In a small fan-stirred oven, air at up to 350 °C circulates past a glass capillary column. The heater coil behind it glows at up to 600 °C and must not shine straight at the column. This part stands between them and steers the air. One per oven, 1,500 a year.

Measured from the fan's axis:
- The coil is a ring from 71 to 79 mm radius, starting 27 mm behind this part's rear face.
- The fan, about 124 mm across, draws air in at its centre and throws it outward over the coil. The air must then get back to the column.
- Four M4 posts end at the rear face, at 80 mm to each side and 33 mm above and below.
- A 3 mm temperature probe passes through at 85 mm right, 89 mm down.
- Oven walls are 104.4 mm to each side, the floor 106.4 mm below, the roof 106 mm above.
- The column is wound on the bars of a basket on the same axis, which starts 24 mm in front of this part. Inside the bars runs a solid steel band, 62 mm in radius and 44 mm wide.

The part has to be open to air at the fan's eye and closed to radiation in front of the coil. A flat plate of 1 mm stainless 304 does both and stands the heat. It is punched, then folded once.

Hexagonal holes, 6.8 mm across flats at 8.4 mm pitch, leave about 65% open with webs of 1.6 mm. They fill the middle out to about 54 mm radius. From there to about 87 mm the plate is whole, which covers the coil's 71 to 79 mm with 8 mm to spare on the outside. Holes start again in the corners. The coil still shines slantwise through the eye. The basket's band keeps that off most of the column, which therefore has to be wound outside the band.

The rearmost turns still see the coil, so there the need is missed. Take a line from the top of the coil, 75 mm up and 31 mm behind the plate, to the side of the winding at the basket's rear end, 66 mm out and 24 mm in front. It crosses the plate 33 mm up and 37 mm out, which is 50 mm from the axis and inside the eye. The rear 12 mm of the bars must therefore stay bare, and the winding be no more than 5 mm thick: past the band's rear edge, the flattest such line climbs to 5 mm above the bars within about 10 mm.

The plate is 188 mm wide and leaves about 10 mm to walls and floor and 18 mm to the roof, so heated air also returns round its edges. An 8 mm fold stiffens the top edge. The hexagons' centres keep 9 mm from the post centres, so the screw heads have solid metal under them. The probe's hole is 4 mm.

CAD program (CadQuery, mm):

```python
"""Baffle. Open at the fan's eye and in the corners, whole in front of the heater.

Drawn where it sits in the instrument: x to the right, y to the rear, z up.
The fan's axis runs along y at x = 0, z = 266; the plate's front face is at y = 151.
"""

from math import cos, hypot, radians, sqrt
import cadquery as cq

SIDES = (1, -1)
T = 1
CLEAR = {2: 2.4, 2.5: 2.9, 3: 3.4, 4: 4.5}
FAN_Z = 266
BAFFLE_Y = 151
BAFFLE_POSTS = [(s * 80, FAN_Z + t * 33) for s in SIDES for t in SIDES]
SENSOR = (85, 177)


def zx(points):
    return [(z, x) for x, z in points]


def flange(y, z, width, leg, t=T):
    """A right-angle bend of radius t and its leg. y, z: the outer edge, as if it were sharp."""
    cy, cz = y + 2 * t, z - 2 * t
    return (
        cq.Workplane("YZ")
        .moveTo(y, cz)
        .threePointArc((cy - 2 * t * sqrt(0.5), cz + 2 * t * sqrt(0.5)), (cy, z))
        .lineTo(y + leg, z)
        .lineTo(y + leg, z - t)
        .lineTo(cy, z - t)
        .threePointArc((cy - t * sqrt(0.5), cz + t * sqrt(0.5)), (y + t, cz))
        .close()
        .extrude(width / 2, both=True)
    )


pitch, half, top = 8.4, 94, 354
grid = [((i + k % 2 / 2) * pitch, top - 8 - k * pitch * cos(radians(30))) for i in range(-11, 11) for k in range(23)]
holes = [(x, z) for x, z in grid if abs(x) < 85 and not 50 < hypot(x, z - FAN_Z) < 91 and all(hypot(x - u, z - v) > 9 for u, v in BAFFLE_POSTS)]

honeycomb = (
    cq.Workplane("ZX", origin=(0, BAFFLE_Y, 0))
    .moveTo((170 + top - 2) / 2, 0)
    .rect(top - 2 - 170, 2 * half)
    .pushPoints(zx(holes))
    .polygon(6, 2 * 3.4 / cos(radians(30)))
    .pushPoints(zx(BAFFLE_POSTS))
    .circle(CLEAR[4] / 2)
    .pushPoints(zx([SENSOR]))
    .circle(4 / 2)
    .extrude(T)
)

result = honeycomb.union(flange(BAFFLE_Y, top, 2 * half, 8))
```
